- Holds two servos, a battery and a control board inside a dry round hull of 122.2 mm bore.
- Datum: hull axis, at the aft face of the supporting frame; x aft.
- The frame has M3 threads 50 mm either side, at heights −14 and 8 mm. Its opening ahead is a 112 mm bore with flat sides 88 mm apart. From x 57 aft, the hull's end cap narrows the bore to 112 mm as well.
- A stepper motor, 42.3 mm square, stands in the frame's opening from x −80 to −46, centred at height −18.
- Servos: 40.4 × 20 mm cases, upright, outputs facing out at x −35, height −26. Ear holes 49.5 × 10 mm; ear faces 27.7 mm from the middle. Torque 3.2 N m.
- Battery: 70 × 74 × 56 mm, 0.6 kg, front at x −12, top at height 14, withdrawn aft. A strap at x 60 with two M3 screws, 86 mm apart at height −22, shuts it in.
- Board: underside at height 22; M3 screws at x −17 and 63, 36 mm out, and at x −73, 25 mm out.
- A leak probe 3 mm thick must hang just above the floor at x 19.
- 30 per year.

One piece keeps everything in place and goes into the frame as a unit. Its sleeve, legs and posts point in several directions, so I print it in PA12 powder; a mould would not pay at 30.

A 3.5 mm plate takes the four frame screws. A sleeve with 2 mm walls runs through it and surrounds the battery, with 0.5 mm of play at the sides and top. It is open aft and notched at the sides for fingers.

Ahead, two 6 mm legs take the servos' ears. At 3.2 N m each end of a servo pushes with 3200 / 49.5 = 65 N, shared by two screws. Threaded inserts are used throughout, M4 for the servos and M3 for board and strap, because these screws will be reopened.

Six posts lift the board 8 mm above the battery. A post under the sleeve puts the leak probe 0.8 mm above the hull's floor.

The model, in CadQuery:

```python
"""Carrier. Holds both flipper servos inside the frame, the pack in a sleeve behind them and the board over all.

Here x runs aft from the robot's nose and z up from its belly; the brief's datum lies at x 361, z 104.
"""

import cadquery as cq

HULL_Z = 104  # axis of the pressure hull
FLIPPER_X = 326
FLIPPER_DROP = 26
BOSS_D = 10
BOSS_LONG = 8
TUBE_BORE = 122.2
FRAME_X = 281
FRAME_LONG = 80
FRAME_SCREWS = tuple((side * 50, v) for side in (-1, 1) for v in (-14, 8))
SERVO_CASE = (40.4, 20)
SERVO_AXIS = 10.1
SERVO_HOLES = (49.5, 10)
SERVO_Y = 27.7
PACK, PACK_X, PACK_TOP, CELL_R, BOX_WALL = (70, 74, 56), 349, 14, 9.2, 2  # 4S3P of 18650 cells
CARRIER_PLATE, CARRIER_LEG, CARRIER_LOW = 3.5, 6, -46
BOX_PLAY, FINGER_NOTCH, BOARD_RISE = 0.5, (18, 24), 8  # the pack slides into its sleeve from aft; notches to grip it by; the board over its top
GATE_DROP = 22
GATE_BOLTS = 86
PROBE = (16, 10, 3)
PROBE_X = 380
PROBE_GAP = 0.8
BOARD_X = 320
BOX_HOLES = tuple((x, y) for x in (24, 104) for y in (-36, 36))
ARM_HOLES = ((-32, -25), (-32, 25))
CLEARANCE = {2: 2.4, 2.5: 2.9, 3: 3.4, 4: 4.5}
INSERT_LONG = 6
FLIPPER_Z = HULL_Z - FLIPPER_DROP
PACK_Z, BOX_END = HULL_Z + PACK_TOP, PACK_X + PACK[0] + BOX_WALL  # top of the pack; mouth of its sleeve
PROBE_Z = HULL_Z - TUBE_BORE / 2 + PROBE_GAP + PROBE[2]
BOARD_Z = PACK_Z + BOARD_RISE
SIDES = (-1, 1)  # left, right
BOARD_POSTS = [(BOARD_X + x, y) for x, y in BOX_HOLES + ARM_HOLES]
GATE_SCREWS = [(side * GATE_BOLTS / 2, 0) for side in SIDES]


def across(x, up=0):
    """A section of the hull: X to the right flank, Y up, Z aft."""
    return cq.Workplane("YZ", origin=(x, 0, HULL_Z + up))


def block(x, y, z):
    return cq.Workplane(origin=(x[0], y[0], z[0])).box(x[1] - x[0], y[1] - y[0], z[1] - z[0], centered=False)


box_x, legs = PACK_X - BOX_WALL, [sorted((side * SERVO_Y, side * (SERVO_Y - CARRIER_LEG))) for side in SIDES]
wide, high, middle, roof = PACK[1] + 2 * BOX_PLAY, PACK[2] + BOX_PLAY, PACK_TOP - (PACK[2] - BOX_PLAY) / 2, PACK_Z + BOX_PLAY + BOX_WALL

sleeve = (
    across(box_x, middle)
    .rect(wide + 2 * BOX_WALL, high + 2 * BOX_WALL)
    .extrude(BOX_END - box_x)
    .edges("|X")
    .fillet(CELL_R + BOX_WALL)
)
plate = (
    across(FRAME_X + FRAME_LONG, (FRAME_SCREWS[0][1] + FRAME_SCREWS[1][1]) / 2)
    .rect(2 * FRAME_SCREWS[-1][0] + 10, FRAME_SCREWS[1][1] - FRAME_SCREWS[0][1] + 10)
    .extrude(CARRIER_PLATE)
    .edges("|X")
    .fillet(4)
    .cut(across(FRAME_X + FRAME_LONG).pushPoints(FRAME_SCREWS).circle(CLEARANCE[3] / 2).extrude(CARRIER_PLATE))
)
carrier = sleeve.union(plate)

for y in legs:
    carrier = carrier.union(block((FLIPPER_X - SERVO_CASE[1] / 2, box_x + 1), y, (HULL_Z + CARRIER_LOW, PACK_Z)))
    carrier = carrier.union(block((BOARD_X + ARM_HOLES[0][0], FLIPPER_X), y, (PACK_Z - BOSS_LONG, PACK_Z)))

posts = cq.Workplane(origin=(0, 0, PACK_Z - BOSS_LONG)).pushPoints(BOARD_POSTS).circle(BOSS_D / 2).extrude(BOARD_RISE + BOSS_LONG)
carrier = carrier.union(posts)
for x, y in BOARD_POSTS:
    if x > BOX_END:
        carrier = carrier.union(
            block((x - BOSS_D - 2, x), (y - BOSS_D / 2 + 1, y + BOSS_D / 2 - 1), (PACK_Z - BOSS_LONG, roof))
        )

# lugs for the gate
lugs = across(BOX_END, -GATE_DROP).slot2D(GATE_BOLTS + BOSS_D - 1, BOSS_D - 1).extrude(-BOSS_LONG - 2)
# post for the rear leak probe
probe_post = cq.Workplane(origin=(PROBE_X, 0, PROBE_Z)).circle(BOSS_D / 2).extrude(PACK_Z - PACK[2] - PROBE_Z)
carrier = carrier.union(lugs).union(probe_post)

pocket = across(PACK_X, middle).rect(wide, high).extrude(2 * PACK[0]).edges("|X").fillet(CELL_R)
notches = (
    cq.Workplane("XZ", origin=(BOX_END, 0, HULL_Z - FINGER_NOTCH[0] / 3))
    .slot2D(2 * FINGER_NOTCH[1], FINGER_NOTCH[0])
    .extrude(wide, both=True)
)
carrier = carrier.cut(pocket).cut(notches)

servo_z = FLIPPER_Z - SERVO_AXIS + SERVO_CASE[0] / 2
servo = cq.Workplane("XZ", origin=(FLIPPER_X, 0, servo_z))
servo_cases = servo.rect(SERVO_CASE[1] + 0.5, SERVO_CASE[0] + 0.5).extrude(SERVO_Y + 1, both=True)
servo_screws = (
    cq.Workplane("XZ", origin=(FLIPPER_X, 0, servo_z))
    .rarray(SERVO_HOLES[1], SERVO_HOLES[0], 2, 2)
    .circle((4 + 1) / 2)
    .extrude(SERVO_Y + 1, both=True)
)
carrier = carrier.cut(servo_cases).cut(servo_screws)

board_inserts = cq.Workplane(origin=(0, 0, BOARD_Z)).pushPoints(BOARD_POSTS).circle((3 + 1) / 2).extrude(-INSERT_LONG - 0.8)
gate_inserts = across(BOX_END, -GATE_DROP).pushPoints(GATE_SCREWS).circle((3 + 1) / 2).extrude(-INSERT_LONG - 0.8)
carrier = carrier.cut(board_inserts).cut(gate_inserts)

result = carrier
```
